This closes the underside of a prosthetic gripper. Datum: the tilt axis, x forward, y to one side, heights from the frame plate.

- Plate: M2 threads at (4, ±14).
- Jaw pivot pins: 5 mm across at (-4, ±20), ending at 7.5.
- Tilt screw on the axis: head 10 mm across, top at 10.4.
- Wrist arm: 17.6 mm wide, outer face at 6.2, reaching backward and swinging 45° each way.
- Release lever: pivot at (21.8, 15.6), between heights 4.4 and 6.4, sweeping 10 mm round the pivot. Its 5 mm wide arm leads out toward (-1, 32), and swings outward from there by 110°. A 4 mm journal ends at 8.3. A spring washer on the lever needs a face at 6.9.
- Hand wheel at (30, -4): 24 mm across, underside at 11, on a 4 mm shaft with an 8 mm hub.

Jaw covers sweep beneath, up to height 3.8. It gets knocks and sweat, with no working load beyond the washer's 10 N. 24 a year.

The cover mostly has to miss moving things, and needs many small recesses in a thin shell. At 24 a year a mould isn't worth it, so it is printed in resin, which holds such detail.

The shell is 1.6 mm thick and starts at height 4.3, half a millimetre above the jaw covers. Its outline is a 27.5 mm radius round the tilt axis that tapers to a nose under the hand wheel. Two 6.4 mm posts reach down to the plate and take the screws, whose heads sit sunk at height 7.

A fan-shaped slot at the rear lets the wrist arm swing, 0.4 mm clear. A dome that rises to height 16 covers the tilt screw. The wheel lies in a shallow well, with a 9 mm hole for its hub and 0.5 mm under it.

Over the lever a boss has a 4.6 mm blind hole for the journal and a flat face for the washer. A 6.5 mm channel leads the lever's arm out, and beside the pivot the wall is cut away up to height 6.9 for its swing.

The model, in CadQuery:

```python
"""Bottom cover. The brief's heights start at z = 15, the frame plate's outer face."""

import math
import cadquery as cq

TILT_RANGE = 45
JAW_PIVOT = (-4, 20)
BOTH = (1, -1)


def polar(r, degrees):
    return r * math.cos(math.radians(degrees)), r * math.sin(math.radians(degrees))


def rod(at, d, length):
    return cq.Workplane("XY", origin=at).circle(d / 2).extrude(length)


YOKE_IN = 19.2
YOKE_T = 2
YOKE_W = 17.6  # its edges meet the jaws' pivot pins at the ends of the tilt
HUB_R = 27.5
FRAME_OUT = 15
PILOT_TOP = 18.4
TILT_SHOULDER = 5
GUIDE = (25, -5)  # from a jaw's pivot; less THROW, it leads to the release lever's pivot
GUIDE_PIVOT = (JAW_PIVOT[0] + GUIDE[0], JAW_PIVOT[1] + GUIDE[1])
THROW, SAFETY_RANGE, SAFETY_STOP = (-0.8, -0.6), (-1, 110), (8, 189)
ECCENTRIC_AT = (GUIDE_PIVOT[0] - THROW[0], GUIDE_PIVOT[1] - THROW[1])
LID_SCREW = (4, 14)
HAND_WHEEL_AT = (30, 4)
SAFETY_LOW = 19.4
SAFETY_T = 2
SAFETY_W = 5
SAFETY_TOP = SAFETY_LOW + SAFETY_T
ECCENTRIC_TOP = 23.3
EAR_OFF = math.degrees(math.asin((SAFETY_W + 3) / 2 / SAFETY_STOP[0]))
SAFETY_ARM = [polar(7.5, SAFETY_STOP[1] - EAR_OFF + SAFETY_RANGE[0]), (-12, 12), (-23, 16.5)]
LID_LOW = 19.3
LID_TOP = 27
LID_NOSE = (31, 16)
LID_WALL = 1.6
LID_SEAT = 22


def lid_body(inset):
    big, small = HUB_R - inset, LID_NOSE[1] - inset
    lean = math.degrees(math.acos((big - small) / LID_NOSE[0]))
    x, y = polar(small, lean)
    return (
        cq.Workplane("XY", origin=(0, 0, LID_LOW - inset))
        .moveTo(*polar(big, lean))
        .threePointArc((-big, 0), polar(big, -lean))
        .lineTo(LID_NOSE[0] + x, -y)
        .threePointArc((LID_NOSE[0] + small, 0), (LID_NOSE[0] + x, y))
        .close()
        .extrude(LID_TOP - LID_LOW)
        .faces(">Z")
        .edges()
        .fillet(6.5 - inset)
    )


def dome(radius, low, high):
    rise = high - low
    sphere = (radius ** 2 + rise ** 2) / (2 * rise)
    return cq.Workplane("XY", origin=(0, 0, high - sphere)).sphere(
        sphere, angle1=math.degrees(math.asin(1 - rise / sphere))
    )


def lid():
    """Shell, skirts, screw posts and the slot in which the wrist arm (the yoke) swings."""
    body = lid_body(0).cut(lid_body(LID_WALL))
    for s in BOTH:
        body = body.union(rod((LID_SCREW[0], s * LID_SCREW[1], FRAME_OUT), 6.4, LID_TOP - FRAME_OUT - 1))
        low, high = sorted((s * 13.4, s * 14.8))
        skirt = (
            cq.Workplane("XZ")
            .workplane(offset=low)
            .polyline([(8, FRAME_OUT + 0.2), (35.5, FRAME_OUT + 0.2), (35.5, LID_SEAT), (24, LID_TOP - 1.3), (8, LID_TOP - 1.3)])
            .close()
            .extrude(high - low)
        )
        body = body.union(skirt)
    x, y = polar(YOKE_W / 2 + 0.4, 90 - TILT_RANGE)
    dx, dy = polar(50, 180 - TILT_RANGE)
    swing = (
        cq.Workplane("XY", origin=(0, 0, LID_LOW - 1))
        .polyline([(x, y), (x + dx, y + dy), (x + dx, -y - dy), (x, -y)])
        .close()
        .extrude(YOKE_IN + YOKE_T + 0.4 - (LID_LOW - 1))
    )
    return body.cut(swing)


HAND_WHEEL_D = 24
HAND_WHEEL_Z = (26, 31.5)
MAGNET_LOW = PILOT_TOP + TILT_SHOULDER + 2.1

wheel = (HAND_WHEEL_AT[0], -HAND_WHEEL_AT[1])
well = lid_body(LID_WALL / 2).intersect(rod((*wheel, HAND_WHEEL_Z[0] - 2), HAND_WHEEL_D + 4, 10))
boss = lid_body(LID_WALL / 2).intersect(rod((*ECCENTRIC_AT, SAFETY_TOP), 10, 10))

cover = (
    lid()
    .union(dome(21.5, LID_TOP - 0.4, 31))
    .union(well)
    .union(boss)
    .cut(rod((0, 0, 0), 11, MAGNET_LOW + 0.6))  # room for the tilt screw's head
    .cut(rod((*ECCENTRIC_AT, 0), 21.5, SAFETY_TOP + 0.5))
    .cut(rod((*ECCENTRIC_AT, 0), 4.6, ECCENTRIC_TOP + 0.5))
)

for (ax, ay), (bx, by) in zip(SAFETY_ARM, SAFETY_ARM[1:]):
    width = SAFETY_W + 1.5
    cover = cover.cut(
        cq.Workplane("XY", origin=(*ECCENTRIC_AT, LID_LOW))
        .center((ax + bx) / 2, (ay + by) / 2)
        .slot2D(math.hypot(bx - ax, by - ay) + width, width, math.degrees(math.atan2(by - ay, bx - ax)))
        .extrude(SAFETY_TOP + 0.5 - LID_LOW)
    )

cover = cover.cut(rod((*wheel, HAND_WHEEL_Z[0] - 0.5), HAND_WHEEL_D + 1, 10)).cut(rod((*wheel, LID_LOW), 9, 10))

result = (
    cover.copyWorkplane(cq.Workplane("XY", origin=(0, 0, 35)))
    .pushPoints([(LID_SCREW[0], s * LID_SCREW[1]) for s in BOTH])
    .cboreHole(2.3, 4.4, 35 - LID_SEAT)
)
```
